Each end of a robot's spring balancer hangs on a pin through an eye. One design serves all four ends, 8,000 a year. The datum is the centre of the eye's bearing.
- Spherical plain bearing GE40ES-2RS: 62 mm outside, inner ring 28 mm wide, outer ring 22 mm wide with a grease groove round its middle.
- The balancer ends in an M20 stud that enters the eye by 22 mm. The round shoulder behind the stud, at least 58 mm across, lies 72 mm from the datum.
- The pin has a 48 mm step up to the bearing, then a collar up to 60 mm across, 23 mm from the bearing's mid-plane.
- A casting's rim passes 49 mm from the datum. It lies on the collar's side and ends 5 mm short of the bearing's mid-plane.
- Pull: 8.8 kN at most.
- The bearing must be greased in place.

This is a flat shape with one bore, so I flame cut it from 40 mm C45 plate, preheated to about 200 °C so that the edges don't harden and crack. A flame-cut face is too far out of square to seat on the balancer's shoulder, so the neck's end is cut 3 mm long and milled square at 72 mm. Then I bore, tap and tumble the eye. No forging die is needed.

The head has a radius of 46 mm, which clears the rim by 3 mm and leaves 15 mm of wall round the bearing. The seat is 61.96 mm, 31 mm deep, and ends on a 9 mm lip with a 56 mm opening. The lip stops the bearing, and the pin's 48 mm step passes through it. At 40 mm wide and centred on the bearing, the eye stays 3 mm off the pin's collar. The seat's depth follows from the 22 mm outer ring, which is pressed against the lip and so lies in the eye's middle. Reckoned from the 28 mm inner ring, the seat would be 34 mm deep, and the bearing would lie 3 mm off that middle and off the grease hole.

The neck narrows to 36 mm, so its end lies wholly on the 58 mm shoulder. Round the M20 thread about 1,130 mm² remain, and 8.8 kN gives 8 MPa. The thread is 27 mm deep for the 22 mm stud. An M6 hole through the head's side takes a grease nipple and meets the bearing's groove squarely. The nipple stands 10 mm out, further than the rim's 49 mm, but it is 8 mm across and passes beside the rim with 1 mm to spare.

The model, in build123d:

```python
"""Balancer eye. The bearing's centre lies at (0, 0, 20): z = 0 is the face on the lip's side, and the stud enters from +X."""

import math
from collections import namedtuple
from build123d import *

OVER = 12
LEAD = 0.8
GRIP = 0.04
PITCH = {3: 0.5, 4: 0.7, 5: 0.8, 6: 1, 8: 1.25, 10: 1.5, 12: 1.75, 16: 2, 20: 2.5, 24: 3}
DRILL_POINT = 140
JIG_POINT = 118
Ring = namedtuple("Ring", "bore outside width")
EYE_BEARING = Ring(40, 62, 28)
EYE_OUTER_WIDE = 22  # the bearing's outer ring, which the lip stops, is narrower than its inner one
EYE_R, EYE_WIDE, EYE_NECK = 46, 40, 72
NECK_STOCK = 3  # the neck is flame cut so much too long, and milled square
WAYS = {"+X": (1, 0, 0), "-X": (-1, 0, 0), "+Y": (0, 1, 0), "-Y": (0, -1, 0), "+Z": (0, 0, 1), "-Z": (0, 0, -1)}


def face(way, x=0, y=0, z=0):
    """The plane through a point that looks that way."""
    return Plane((x, y, z), x_dir=(0, 1, 0) if "X" in way else (1, 0, 0), z_dir=WAYS[way])


def polar(radius, angle):
    return radius * math.cos(math.radians(angle)), radius * math.sin(math.radians(angle))


CENTRE = [(0, 0)]


def rounded(points):
    """A polygon; a third number rounds that corner."""
    edges, ends = [], []
    for before, here, after in zip([points[-1], *points], points, [*points[1:], points[0]]):
        c = Vector(*here[:2])
        a, b = (Vector(*before[:2]) - c).normalized(), (Vector(*after[:2]) - c).normalized()
        r, half = here[2] if len(here) > 2 else 0, math.acos(max(-1, a.dot(b))) / 2
        ends.append((c + a * (r / math.tan(half)), c + (a + b).normalized() * (r / math.sin(half) - r), c + b * (r / math.tan(half))) if r else (c, None, c))
    for (start, middle, end), following in zip(ends, [*ends[1:], ends[0]]):
        if middle is not None:
            edges.append(Edge.make_three_point_arc(start, middle, end))
        if (following[0] - end).length > 1e-6:
            edges.append(Edge.make_line(end, following[0]))
    sketch = Face(Wire(edges))
    return sketch if sketch.normal_at().Z > 0 else rounded(points[::-1])


def belt(circles):
    """The outline of a belt laid anticlockwise round circles (x, y, radius); a negative radius lies outside it."""
    runs, edges = [], []
    for (x0, y0, r0), (x1, y1, r1) in zip(circles, [*circles[1:], circles[0]]):
        runs.append(math.degrees(math.atan2(y1 - y0, x1 - x0) - math.acos((r0 - r1) / math.hypot(x1 - x0, y1 - y0))))
    for k, (x, y, r) in enumerate(circles):
        sweep = (runs[k] - runs[k - 1]) % 360 - 360 * (r < 0)
        arc = [Vector(x, y) + Vector(*polar(r, runs[k - 1] + sweep * f)) for f in (0, 0.5, 1)]
        x1, y1, r1 = circles[(k + 1) % len(circles)]
        edges += [Edge.make_three_point_arc(*arc), Edge.make_line(arc[2], Vector(x1, y1) + Vector(*polar(r1, runs[k])))]
    return Face(Wire(edges))


def spun(points, plane=Plane.XY):
    """A section (radius, height) revolved about the plane's normal."""
    return plane.location * Solid.revolve(Plane.XZ * rounded(points), 360, Axis.Z)


def note(piece, kind, **sizes):
    """Enters a machined feature in the piece's feature list, from which its programs are written."""
    piece.features = [*piece.features, dict(kind=kind, **sizes)]


def finished(piece):
    solid = piece.part
    solid.features = piece.features
    return solid


def seat(piece, name, plane, *steps, lead=LEAD, over=OVER):
    """Round steps (diameter, depth) milled into a face, with lead-in chamfers; a third size leaves a spigot standing."""
    cuts, mouth, above = [], 0, 0
    for diameter, depth, *spigot in steps:
        r, c, above = diameter / 2, lead * (depth - mouth > 2 and (mouth < 3 or above - diameter > 30)), diameter
        if spigot:
            s = spigot[0] / 2
            wall = [(s - c, over), (s - c, -mouth), (s, -mouth - c)] if c else [(s, over)]
            cuts.append(spun([*wall, (s, -depth), (r, -depth), (r, over)], plane))
        else:
            wall = [(r, -mouth - c), (r + c, -mouth), (r + c, over)] if c else [(r, over)]
            cuts.append(spun([(0, over), (0, -depth), (r, -depth), *wall], plane))
        note(piece, "seat", name=name, plane=plane, d=diameter, depth=depth, mouth=mouth, spigot=spigot[0] if spigot else 0, lead=c, over=over)
        mouth = mouth if spigot else depth
    add(cuts[0].fuse(*cuts[1:]) if cuts[1:] else cuts, mode=Mode.SUBTRACT)


def holes(piece, plane, points, diameter, depth, blind=False, tap=0, ream=False, sink=None, over=0, spare=2, jig=False, lead=0):
    """Drilled holes. tap: the pitch of a thread of that diameter; sink: (diameter, depth) of a counterbore; over: metal above the plane;
    spare: how much deeper the drill goes than the reamer, which in a jig goes as deep; lead: the countersink at the mouth."""
    r, core = diameter / 2, (diameter - tap - 0.2 * ream) / 2
    drilled = depth + blind * (3 * tap + spare * (ream and not jig))
    mouth = [(sink[0] / 2, over), (sink[0] / 2, -sink[1]), (r, -sink[1])] if sink else [(r + lead, 0), (r, -lead)] if lead else [(r, over)]
    section = [(0, over), *mouth, (r, -depth)]
    if drilled > depth:
        section += [(core, -depth), (core, -drilled)]
    tool = spun([*section, (0, -drilled - blind * core / math.tan(math.radians((JIG_POINT if jig else DRILL_POINT) / 2)))])
    add([plane.location * Pos(*point) * tool for point in points], mode=Mode.SUBTRACT)
    note(piece, "holes", plane=plane, points=points, d=diameter, depth=depth, drilled=drilled, blind=blind, tap=tap, ream=ream, sink=sink, over=over, lead=lead)


def tapped(piece, plane, points, size, depth, blind=True, **more):
    holes(piece, plane, points, size, depth, blind, tap=PITCH[size], **more)


def plate(piece, sketch, thickness, cutouts=()):
    """A flat blank on z = 0."""
    blank = sketch.cut(*cutouts).faces()[0] if cutouts else sketch
    extrude(blank, thickness, dir=(0, 0, 1))
    note(piece, "plate", blank=blank, thickness=thickness)


EYE_NIPPLE_FACE = face("+Y", 0, EYE_R, EYE_WIDE / 2)

with BuildPart() as eye:
    eye.features = []
    neck_end = EYE_NECK + NECK_STOCK
    outline = [(0, 0, EYE_R), (55, -32, -14), (neck_end - 3, -15, 3), (neck_end - 3, 15, 3), (55, 32, -14)]
    plate(eye, belt(outline), EYE_WIDE)
    seat(eye, "neck end", face("+X", EYE_NECK, 0, EYE_WIDE / 2), (60, 0))
    seat(eye, "bearing seat", face("+Z", z=EYE_WIDE), (EYE_BEARING.outside - GRIP, (EYE_WIDE + EYE_OUTER_WIDE) / 2), (56, EYE_WIDE + 0.5))
    tapped(eye, face("+X", EYE_NECK, 0, EYE_WIDE / 2), CENTRE, 20, 27)
    tapped(eye, EYE_NIPPLE_FACE, CENTRE, 6, EYE_R - EYE_BEARING.outside / 2 + 1, blind=False)  # onto the bearing's grease groove

result = finished(eye)
```
